Four posts in two pairs carry the screens and housing of an indoor kiosk robot, 34 kg in all; each stands on a level plate and leans 8.8 degrees toward the robot's middle. Three cross rails meet its inner side, each by an M8 screw along the rail, 113, 313 and 743 mm up the post from the middle of its foot, and brackets take M6 screws on its outer side at 25, 72, 212, 405, 430, 491, 590, 630 and 790 mm above the plate, with 823 mm of height free. A sideways push on the robot gives each post 47 N at 860 mm, held by a gusset up to 72 mm, and 240 posts are needed a year.

Nine bracket screws on one face suggest slotted profile: slot nuts take them all at any height, and no thread has to be cut. The post is 30 x 30 mm 6063-T6 with 8 mm slots, sawn to 818 mm along its axis. Its foot is mitred at 8.8 degrees so that it stands flat on the plate.

The push bends it with 47 N × 788 mm = 37 N m above the gusset. With a section modulus of about 2.4 cm³ that is 15 MPa, even without help from the rails.

Only the rails need holes: three of 8.2 mm, drilled across in a jig. They run through the open slots and remove metal only near the core, where it adds little to the bending strength.

The part in FreeCAD (millimetres):

```python
"""Post."""

import math
import FreeCAD as App
import Part
from FreeCAD import Vector

SKIRT_BOTTOM = 390
SCREEN_FOOT, SCREEN_LEAN = (182, 641), 8.8
PROFILE, PROFILE_CORE, PROFILE_SLOT = 30, 6.8, [(4.1, 15), (4.1, 12.8), (8.25, 12.8), (8.25, 10), (4.25, 6)]  # slot 8
POST_BEHIND = 69.5
POST_TOP = 575
RAILS = (-130, 70, 500)
POST_HOLE = 8.2
RIGHT = Vector(1, 0, 0)


def sin(degrees):
    return math.sin(math.radians(degrees))


def cos(degrees):
    return math.cos(math.radians(degrees))


LADDER = Vector(0, POST_BEHIND * cos(SCREEN_LEAN) - SCREEN_FOOT[0], SCREEN_FOOT[1] - POST_BEHIND * sin(SCREEN_LEAN))  # in the posts' middle plane
POST_FOOT = (SKIRT_BOTTOM - LADDER.z) / cos(SCREEN_LEAN)


def profile_section():
    side = [(PROFILE / 2 - 2, -PROFILE / 2), *((x, -y) for x, y in PROFILE_SLOT), *((-x, -y) for x, y in PROFILE_SLOT[::-1]), (2 - PROFILE / 2, -PROFILE / 2)]
    corners = [(x * cos(a) + y * sin(a), y * cos(a) - x * sin(a)) for a in (0, 90, 180, 270) for x, y in side]
    return [(round(x, 2), round(y, 2)) for x, y in corners]


def make_post():
    """z runs up the post from the middle of its mitred foot."""
    length = POST_TOP - POST_FOOT
    points = [Vector(x, y, -10) for x, y in profile_section()]
    profile = Part.Face(Part.makePolygon(points + points[:1]))
    post = profile.extrude(Vector(0, 0, length + 10))
    post = post.cut(Part.makeCylinder(PROFILE_CORE / 2, length + 30, Vector(0, 0, -20)))

    below = Part.makeBox(2 * PROFILE, 2 * PROFILE, PROFILE, Vector(-PROFILE, -PROFILE, -PROFILE))
    below.rotate(Vector(0, 0, 0), RIGHT, SCREEN_LEAN)
    post = post.cut(below)

    # the holes run from slot to slot; the slots' mouths are already as wide as the holes
    reach = 10
    for s in RAILS:
        post = post.cut(Part.makeCylinder(POST_HOLE / 2, 2 * reach, Vector(-reach, 0, s - POST_FOOT), RIGHT))
    return post


result = make_post()
Part.show(result)
```
